This frame is the back and front legs of a low beach chair, leaning 34° from upright on sand, in sun and salt. Measure from the uprights' front plane, their toes and the centreline (mm).

- **Seat:** two rails, 28 wide and 36.5 deep, outer faces at ±147.5, cross at 99.5° to the upper back. Their undersides cut the front plane at 172.6 up; their tops are at 217 up, 44 behind. They press down with 3.8 kN and, behind, up with 3.1 kN, both rails together. A 360 wide slat stops against the front at 205. Lifting frees the seat.
- **Back cloth:** two sprung J-rods, 410 long, centred 490 up at ±165; 6.7 wide with cloth, leg tips 10 deep. Each is pulled with 380 N.
- **Carrying:** the seat slides in flat from behind, tails down to 51. Catch its barbs: 3.8 high on faces at ±119.5, 95 above the tails, 27 to 30 behind.

We need 50,000 a year.

The rails need a bar below them in front and one above them behind, both tied to the uprights. One injection moulding in UV-stabilised PP-GF30 gives all of that without joints, and 50,000 a year pays for the mould. Without the stabiliser, the sun would make it brittle.

- **Pull:** every channel opens to the rear. The faces that carry the rails lean 9.5° from the pull, which is their draft.
- **Bars:** the bearing bar stands 18.5 mm proud of the front; the lock bar reaches 56 mm behind it. Crossed 2.8 mm ribs stiffen these open channels against twist.
- **Grooves:** 7 mm wide and 26 deep, with an inner lip rounded to 4 mm for the cloth. Ten catches, 1.6 mm deep, hold each rod's leg; windows from the rear form their undersides.
- **Carrying catch:** two tongues, 18 x 2.6 mm, stand 36 mm rearward from the bearing bar, 2 mm off the rails. The barbs bend them about 1.5 mm. A foot stretcher, its top at 51 mm, stops the tails.

The part in FreeCAD (millimetres):

```python
"""Back frame, lying on its back: x runs up the stiles, y across from the centreline, z forward from their front plane.

x = 0 is the brief's level of the toes, where the front's sweep would meet the ground; the toes themselves are cut off at x = 4.
"""

import FreeCAD as App
import Part
from FreeCAD import Vector
import math

WIDTH = 360
LEAN = 34  # the back, from upright
SLOPE = 24.5  # the seat, from level
SPREAD = LEAN - SLOPE  # seat and back stand this far past square
WALL, RIB = 3.5, 2.4
DRAFT, RIB_DRAFT, SHUT_DRAFT = 1, 0.6, 3
EDGE, BAR_EDGE, BLEND = 4, 3, 2.5  # radii along stiles and rails, along bars, and where they meet
INNER_EDGE = 1  # in the channels; the ribs' roots are left sharp
BAR_RIBS = 9  # along a bar
BRACE, BRACE_BAYS = 2.8, 15  # crossed ribs keep the two bars that carry the seat from twisting
STILE_LENGTH, STILE_WIDTH, STILE_CORNER = 772, 30, 5.5
STILE_OUT = WIDTH / 2
STILE_IN = STILE_OUT - STILE_WIDTH
STILE_MID = STILE_OUT - STILE_WIDTH / 2
TOE, TOE_RISE, HEAD_RISE = 4, 9, 4  # the front sweeps forward at both ends
FLAT_FROM, FLAT_TO = 270, 698  # and is straight under the mesh
STILE_REAR = [(0, -23.5), (440, -39), (STILE_LENGTH, -30)]  # the bow of the rim
STRETCHER, STRETCHER_FRONT = (33, 51), -9
TOP_RAIL, TOP_RAIL_FRONT = (732, 762), -15
BEARING_LOW, BEARING_FRONT, BEARING_EDGE = 140, 18.5, 5
BEARING_REAR, BEARING_PAD, BEARING_ROOT = 3, 1.1, 3  # its rim clears the nested rails, and is blended into pads on the stiles
BEARING_WALL = 4
LOCK_TOP, LOCK_FRONT, LOCK_REAR = 248, -38, -56
LOCK_LAND, LOCK_WALL = 12, 4.2  # the land lies flat on the seat rails, and the wall behind it is thicker
EAR_RUN, EAR_LAND, EAR_ROOT = 12, 3, -32  # the stile's inner wall runs back to carry the lock bar
NUB_AT, NUB_LENGTH, NUB_WIDTH, NUB_HIGH = 239, 13, 4, 0.5
SEAT_STOP = 205  # where the rear slat meets the stiles
LEG_RIBS = 3
SLOT_FROM, SLOT_TO, SLOT_WIDTH, SLOT_CORNER = 281, 711, 7, 2
SLOT_IN, SLOT_OUT = STILE_MID - SLOT_WIDTH / 2, STILE_MID + SLOT_WIDTH / 2
LIP, SLOT_BEVEL = 4, 0.6  # the mesh runs over the inner lip, which is round from end to end
SLOT_FLOOR, SLOT_BAYS = -26, 10  # floor and cross ribs tie the stile's halves together
CATCH_Z, CATCH_LENGTH, CATCH, CATCH_LAND, CATCH_RAMP = -10, 22, 1.6, 1, 30  # one a bay, on the outer wall
MESH_FROM = 284
MESH_TO = 696
MESH_MID = (MESH_FROM + MESH_TO) / 2
ROD_STOP = 2 * MESH_MID - SLOT_FROM  # a low rib in the groove keeps the mesh from creeping up
RAIL_WIDTH = 28
SIDE_PLAY = 2.5
RAIL_OUT = STILE_IN - SIDE_PLAY
RAIL_IN = RAIL_OUT - RAIL_WIDTH
RAIL_MID = RAIL_OUT - RAIL_WIDTH / 2
RAIL_TOP, RAIL_BOTTOM = EDGE, -32
PAD_TOP = RAIL_TOP + NUB_HIGH
TONGUE_WIDTH, TONGUE_WALL, TONGUE_EDGE, TONGUE_TIP = 18, 2.6, 1, -33
TONGUE_GAP = 2  # to the rail, which so clears it at either end of its side play

ORIGIN, X, Y, Z = Vector(0, 0, 0), Vector(1, 0, 0), Vector(0, 1, 0), Vector(0, 0, 1)


def tan(degrees):
    return math.tan(math.radians(degrees))


LEG_RADIUS = (FLAT_FROM**2 + TOE_RISE**2) / (2 * TOE_RISE)
STOP_RISE = LEG_RADIUS - math.sqrt(LEG_RADIUS**2 - (FLAT_FROM - SEAT_STOP) ** 2)


def crossing(level, z):
    """The x on the back frame at which that level of the seat passes through its z."""
    return SEAT_STOP + level / math.cos(math.radians(SPREAD)) - (z - STOP_RISE) * tan(SPREAD)


def inside(span, by=WALL):
    return span[0] + by, span[1] - by


def both(shape):
    """The shape, and its twin on the other side of the chair."""
    return [shape, shape.mirror(ORIGIN, Y)]


def border(faces):
    """The edges round a patch of faces."""
    edges = [edge for face in faces for edge in face.Edges]
    return [edge for edge in edges if sum(edge.isSame(other) for other in edges) == 1]


def normal(face):
    """The face's outward normal at its middle."""
    u0, u1, v0, v1 = face.ParameterRange
    return face.normalAt((u0 + u1) / 2, (v0 + v1) / 2)


def along(edges, axis):
    """Those of the edges that are straight and run along the axis."""
    return [e for e in edges if isinstance(e.Curve, Part.Line) and e.Curve.Direction.cross(axis).Length < 1e-6]


def top_edges(body, axis):
    """The edges of the body's flat top that run along the axis."""
    top = max(v.Z for v in body.Vertexes)
    return [e for e in along(body.Edges, axis) if e.CenterOfMass.z > top - 0.001]


def polygon(points):
    """The flat face with its corners at the points."""
    return Part.Face(Part.makePolygon([*points, points[0]]))


def round_block(posts, zs, radii):
    """A drafted block, round about upright axes at the posts, which go anticlockwise from +x; it has its radii at zs."""
    turn = 360 / len(posts)
    faces = []
    for k, (x, y) in enumerate(posts):
        out_x, out_y = math.cos(math.radians(k * turn)), math.sin(math.radians(k * turn))
        (a, b), (c, d) = [
            [Vector(px + r * out_x, py + r * out_y, z) for z, r in zip(zs, radii)]
            for px, py in (posts[k - 1], (x, y))
        ]
        faces.append(polygon([a, c, d, b]))
        faces.append(Part.makeLine(c, d).revolve(Vector(x, y, 0), Z, turn))
    rims = [[e for f in faces for e in f.Edges if all(abs(v.Z - z) < 1e-6 for v in e.Vertexes)] for z in zs]
    faces += [Part.Face(Part.Wire(Part.sortEdges(rim)[0])) for rim in rims]

    middle = Vector(sum(x for x, y in posts) / len(posts), sum(y for x, y in posts) / len(posts), sum(zs) / 2)
    for face in faces:
        if normal(face).dot(face.CenterOfMass - middle) < 0:
            face.reverse()
    shell = Part.makeCompound(faces)
    shell.sewShape()
    return Part.makeSolid(shell)


def block(xs, ys, zs, angle=DRAFT, level=0, corner=0, edge=0):
    """A drafted block that narrows from zs[0] to zs[1], and spans xs and ys at z = level; edge rounds it along its top."""
    grow = [(abs(level - zs[0]) - abs(z - zs[0])) * tan(angle) for z in zs]
    if corner:
        (x0, x1), (y0, y1) = inside(xs, corner), inside(ys, corner)
        return round_block([(x1, y1), (x0, y1), (x0, y0), (x1, y0)], zs, [corner + g for g in grow])
    (z0, g0), (z1, g1) = sorted(zip(zs, grow))
    body = Part.makeWedge(  # it narrows along its y, and is then stood up
        xs[0] - g0, z0, -ys[1] - g0, -ys[1] - g1, xs[0] - g1,
        xs[1] + g0, z1, -ys[0] + g0, -ys[0] + g1, xs[1] + g1,
    ).rotated(ORIGIN, X, 90)
    if edge:
        body = body.makeFillet(edge, top_edges(body, Y))
    return body


def rib(start, end, zs, thick=RIB):
    """A rib from start to end, with its root at zs[0]; it has its thickness there, or at z = 0 if that is further down."""
    plate = block((0, math.dist(start, end)), (-thick / 2, thick / 2), zs, RIB_DRAFT, level=min(zs[0], 0))
    turn = math.degrees(math.atan2(end[1] - start[1], end[0] - start[0]))
    return plate.rotated(ORIGIN, Z, turn).translated(Vector(start[0], start[1], 0))


def cross_ribs(xs, ys, zs):
    """A rib at each x, between the walls ys of a stile or rail."""
    near, far = inside(ys, WALL / 2)
    plate = rib((0, near), (0, far), zs)
    return [plate.translated(Vector(x, 0, 0)) for x in xs]


def bar_ribs(xs, half, zs):
    """Evenly spaced ribs between the walls xs of a cross bar that is twice half long."""
    (near, far), pitch = inside(xs, WALL / 2), 2 * half / (BAR_RIBS + 1)
    plate = rib((near, 0), (far, 0), zs)
    return [plate.translated(Vector(0, (k + 1) * pitch - half, 0)) for k in range(BAR_RIBS)]


def braces(xs, zs):
    """Crossed ribs between the walls xs of a bar; the first and last cross in the stiles' walls."""
    (near, far), pitch = inside(xs, WALL / 2), 2 * STILE_IN / BRACE_BAYS
    arms = [rib((near, -rise), (far, rise), zs, BRACE) for rise in (pitch / 2, -pitch / 2)]
    return [arm.translated(Vector(0, k * pitch - STILE_IN, 0)) for arm in arms for k in range(BRACE_BAYS + 1)]


DEEP = LOCK_REAR - 2  # the members are drawn this deep, and then trimmed to their rims
STILE_YS, SPAN = (STILE_IN, STILE_OUT), (-STILE_IN, STILE_IN)
BEARING = (BEARING_LOW, crossing(RAIL_BOTTOM, 0))
LOCK = (crossing(PAD_TOP, LOCK_REAR + LOCK_LAND), LOCK_TOP)
BARS = [(STRETCHER, STRETCHER_FRONT), (LOCK, LOCK_FRONT), (TOP_RAIL, TOP_RAIL_FRONT)]
BAR_LEVEL = LOCK_FRONT - LOCK_REAR - LOCK_LAND  # a bar's span holds this far behind its front
SLOT_XS, SLOT_YS = (SLOT_FROM, SLOT_TO), (SLOT_IN, SLOT_OUT)
SLOT_PITCH = (ROD_STOP - SLOT_FROM) / SLOT_BAYS
CATCHES = [SLOT_FROM + (k + 0.5) * SLOT_PITCH for k in range(SLOT_BAYS)]
CATCH_TIP = SLOT_OUT + CATCH_Z * tan(DRAFT) - CATCH
TONGUE_XS = (sum(BEARING) - TONGUE_WIDTH) / 2, (sum(BEARING) + TONGUE_WIDTH) / 2
TONGUE_YS = (RAIL_IN - TONGUE_GAP - TONGUE_WALL, RAIL_IN - TONGUE_GAP)


def bearing_bar(half, inset=0):
    """The bearing bar, twice half long; its top is bevelled to the seat rails."""
    section = polygon([
        Vector(BEARING_LOW - (BEARING_FRONT - DEEP) * tan(DRAFT), -half, DEEP),
        Vector(crossing(RAIL_BOTTOM, DEEP), -half, DEEP),
        Vector(crossing(RAIL_BOTTOM, BEARING_FRONT), -half, BEARING_FRONT),
        Vector(BEARING_LOW, -half, BEARING_FRONT),
    ])
    if inset:
        section = section.makeOffset2D(-inset)
    bar = section.extrude(Vector(0, 2 * half, 0))
    return bar.makeFillet(BEARING_EDGE - inset, top_edges(bar, Y))


def stile(inset=0):
    """A solid stile with the end of the bearing bar on it; inset, the room inside it."""

    def at(x, z):
        return Vector(x, -WIDTH, z)

    end = STILE_LENGTH + TOE
    run = end - FLAT_TO
    head_radius = (run**2 + HEAD_RISE**2) / (2 * HEAD_RISE)
    halfway = at(FLAT_TO + run / 2, head_radius - math.sqrt(head_radius**2 - (run / 2) ** 2))
    side = Part.Face(Part.Wire([
        Part.Arc(at(0, TOE_RISE), at(SEAT_STOP, STOP_RISE), at(FLAT_FROM, 0)).toShape(),
        Part.makeLine(at(FLAT_FROM, 0), at(FLAT_TO, 0)),
        Part.Arc(at(FLAT_TO, 0), halfway, at(end, HEAD_RISE)).toShape(),
        *Part.makePolygon([at(end, HEAD_RISE), at(end, 2 * DEEP), at(0, 2 * DEEP), at(0, TOE_RISE)]).Edges,
    ]))
    if inset:
        body = side.makeOffset2D(-inset).extrude(Vector(0, 2 * WIDTH, 0))
    else:
        body = side.extrude(Vector(0, 2 * WIDTH, 0)).fuse(bearing_bar(WIDTH)).removeSplitter()
        roots = [
            e for e in along(body.Edges, Y)
            if TOE < e.CenterOfMass.x < SEAT_STOP and 0 < e.CenterOfMass.z < TOE_RISE
        ]
        body = body.makeFillet(BLEND, roots)
    body = body.common(
        block(inside((TOE, STILE_LENGTH), inset), inside(STILE_YS, inset), (DEEP, BEARING_FRONT + 1),
              corner=STILE_CORNER - inset)
    )
    front = [f for f in body.Faces if normal(f).z > 0.1 or abs(f.CenterOfMass.x - BEARING_LOW) < 1]
    return body.makeFillet(INNER_EDGE if inset else EDGE, border(front))


def back_blank():
    """The back frame's outside, before it is trimmed and hollowed."""
    blank = Part.makeCompound(both(stile()))
    for xs, front in BARS:
        blank = blank.fuse(
            block(xs, (-STILE_MID, STILE_MID), (DEEP, front), level=front - BAR_LEVEL, edge=BAR_EDGE)
        ).removeSplitter()
        # where the bar meets the stiles' inner walls
        roots = [
            e for e in blank.Edges
            if xs[0] - 2 < e.CenterOfMass.x < xs[1] + 2
            and abs(abs(e.CenterOfMass.y) - STILE_IN) < 2
            and DEEP + 1 < e.CenterOfMass.z < front + 1
        ]
        blank = blank.makeFillet(BLEND, roots)
    reach = (NUB_LENGTH - NUB_WIDTH) / 2
    nubs = both(  # that the seat rails slide on when the frames are nested
        round_block(
            [(NUB_AT, RAIL_MID + reach), (NUB_AT, RAIL_MID - reach)],
            (LOCK_FRONT, LOCK_FRONT + NUB_HIGH),
            (NUB_WIDTH / 2, NUB_WIDTH / 2 - NUB_HIGH * tan(30)),
        )
    )
    return blank.fuse(bearing_bar(STILE_MID)).fuse(nubs)


def behind_back():
    """All that lies behind the back frame's rims and under its soles."""
    far, knee = 100, LOCK_REAR + LOCK_LAND
    tip, root = inside(STILE_YS)
    lock = polygon([  # the lock bar stands out behind, on its ears and gussets
        Vector(x, -STILE_OUT, z)
        for x, z in [
            (LOCK[0] - EAR_LAND - EAR_RUN, EAR_ROOT),
            (LOCK[0] - EAR_LAND, knee),
            (LOCK[0], knee),
            (crossing(PAD_TOP, LOCK_REAR), LOCK_REAR),
            (LOCK_TOP + EAR_LAND, LOCK_REAR),
            (LOCK_TOP + EAR_LAND + EAR_RUN, EAR_ROOT),
        ]
    ]).extrude(Vector(0, 2 * STILE_OUT, 0))
    lock = lock.common(
        polygon([
            Vector(0, -tip, LOCK_REAR),
            Vector(0, tip, LOCK_REAR),
            Vector(0, root, EAR_ROOT),
            Vector(0, -root, EAR_ROOT),
        ]).extrude(Vector(STILE_LENGTH, 0, 0))
    )
    side, across = -STILE_OUT - far, Vector(0, 2 * (STILE_OUT + far), 0)
    soles = polygon([
        Vector(0, side, TOE_RISE),
        Vector(0, side, TOE_RISE - far),
        Vector(far * tan(LEAN), side, TOE_RISE - far),
    ]).extrude(across)
    bow = Part.BSplineCurve()
    bow.interpolate([Vector(x, side, z) for x, z in STILE_REAR])
    rest = Part.makePolygon([
        Vector(x, side, z)
        for x, z in [
            STILE_REAR[-1],
            (STILE_LENGTH + far, STILE_REAR[-1][1]),
            (STILE_LENGTH + far, -2 * far),
            (-far, -2 * far),
            (-far, TOE_RISE),
            (0, TOE_RISE),
            STILE_REAR[0],
        ]
    ])
    return Part.Face(Part.Wire([bow.toShape(), *rest.Edges])).extrude(across).fuse(soles).cut(lock)


def catch_window(top):
    """The opening through which the core forms a catch's underside, up to that level."""
    return block((-CATCH_LENGTH / 2, CATCH_LENGTH / 2), (CATCH_TIP, SLOT_OUT + WALL), (DEEP, top), SHUT_DRAFT, CATCH_Z)


def mesh_slot():
    """The groove in a stile's front, as far as the cavity forms it."""
    land, rise = CATCH_Z + CATCH_LAND, 2 * abs(CATCH_Z)
    ramp = polygon([
        Vector(-CATCH_LENGTH, CATCH_TIP, land),
        Vector(-CATCH_LENGTH, CATCH_TIP + rise * tan(CATCH_RAMP), land + rise),
        Vector(-CATCH_LENGTH, CATCH_TIP, land + rise),
    ]).extrude(Vector(2 * CATCH_LENGTH, 0, 0))
    catch = catch_window(0).cut(ramp)  # with its window
    lip = polygon([
        Vector(SLOT_FROM + SLOT_CORNER, y, z)
        for y, z in [
            (SLOT_IN - 2 * LIP, 0),
            (SLOT_IN, 0),
            (SLOT_IN + 2 * LIP * tan(DRAFT), -2 * LIP),
            (STILE_MID, -2 * LIP),
            (STILE_MID, HEAD_RISE),
            (SLOT_IN - 2 * LIP, HEAD_RISE),
        ]
    ]).extrude(Vector(SLOT_TO - SLOT_FROM - 2 * SLOT_CORNER, 0, 0))
    brink = Vector(sum(SLOT_XS) / 2, SLOT_IN, 0)
    lip = lip.makeFillet(LIP, [min(lip.Edges, key=lambda e: e.CenterOfMass.distanceToPoint(brink))])
    return (
        lip
        .fuse(block(SLOT_XS, SLOT_YS, (HEAD_RISE, SLOT_FLOOR), corner=SLOT_CORNER))
        .fuse(block(SLOT_XS, SLOT_YS, (HEAD_RISE, -2 * SLOT_BEVEL), 45, -SLOT_BEVEL, SLOT_CORNER))
        .removeSplitter()
        .cut(block((ROD_STOP, ROD_STOP + RIB), STILE_YS, (DEEP, CATCH_Z), level=SLOT_FLOOR))
        .cut([catch.translated(Vector(x, 0, 0)) for x in CATCHES])
    )


heel, low = (TOE_RISE - STILE_REAR[0][1]) * tan(LEAN), DEEP - 1
leg = [heel + k * (BEARING_LOW - heel) / LEG_RIBS for k in range(LEG_RIBS)]
foot, head = inside(SLOT_XS, -RIB / 2)
bays = [SLOT_FROM + k * SLOT_PITCH for k in range(1, SLOT_BAYS)]
rib_xs = [*leg, *inside(BEARING, WALL / 2), *inside(LOCK, 2 * WALL), foot, *bays, head]
window = catch_window(CATCH_Z)
channel = (  # the ribbed room in a stile, round the groove's walls and floor
    bearing_bar(STILE_OUT, WALL)
    .common(block(BEARING, inside(STILE_YS), (DEEP, BEARING_FRONT)))
    .fuse(stile(WALL))
    .removeSplitter()
    .cut(rib((heel, STILE_MID), (foot, STILE_MID), (BEARING_FRONT - WALL / 2, low)))
    .cut(cross_ribs(rib_xs, STILE_YS, (TOE_RISE, low)))
    .cut(block(inside(SLOT_XS, -RIB), inside(SLOT_YS, -RIB), (0, SLOT_FLOOR - RIB)))
    .fuse([window.translated(Vector(x, 0, 0)) for x in CATCHES])
)

# behind the bearing bar
passage = block((BEARING_LOW - STILE_WIDTH, SEAT_STOP), inside(SPAN, BEARING_PAD), (DEEP, BEARING_REAR), RIB_DRAFT)
passage = passage.makeFillet(BEARING_ROOT, top_edges(passage, X))

rooms = [  # the ribbed rooms in the bars
    bearing_bar(STILE_IN, BEARING_WALL)
    .common(block(BEARING, inside(SPAN, BEARING_PAD), (DEEP, BEARING_FRONT), RIB_DRAFT))
    .cut(braces(BEARING, (BEARING_FRONT, 0)))
]
for xs, front in BARS:
    room = (xs[0] + (LOCK_WALL if xs == LOCK else WALL), xs[1] - WALL)
    rooms.append(
        block(room, inside(SPAN, 0.5), (DEEP, front - WALL), level=front - BAR_LEVEL, edge=INNER_EDGE)
        .cut(braces(xs, (front, low)) if xs == LOCK else bar_ribs(xs, STILE_IN, (front, low)))
    )
spine = sum(TOP_RAIL) / 2  # the top rail is the handle
rooms[-1] = rooms[-1].cut(rib((spine, -STILE_MID), (spine, STILE_MID), (TOP_RAIL_FRONT, low)))

tongue = block(TONGUE_XS, TONGUE_YS, (BEARING_FRONT - BEARING_WALL / 2, TONGUE_TIP), RIB_DRAFT, corner=TONGUE_EDGE)

result = (
    back_blank()
    .cut(behind_back())
    .cut(passage)
    .cut(both(channel))
    .cut(rooms)
    .cut(both(mesh_slot()))
    .fuse(both(tongue))
    .removeSplitter()
)
Part.show(result)
```
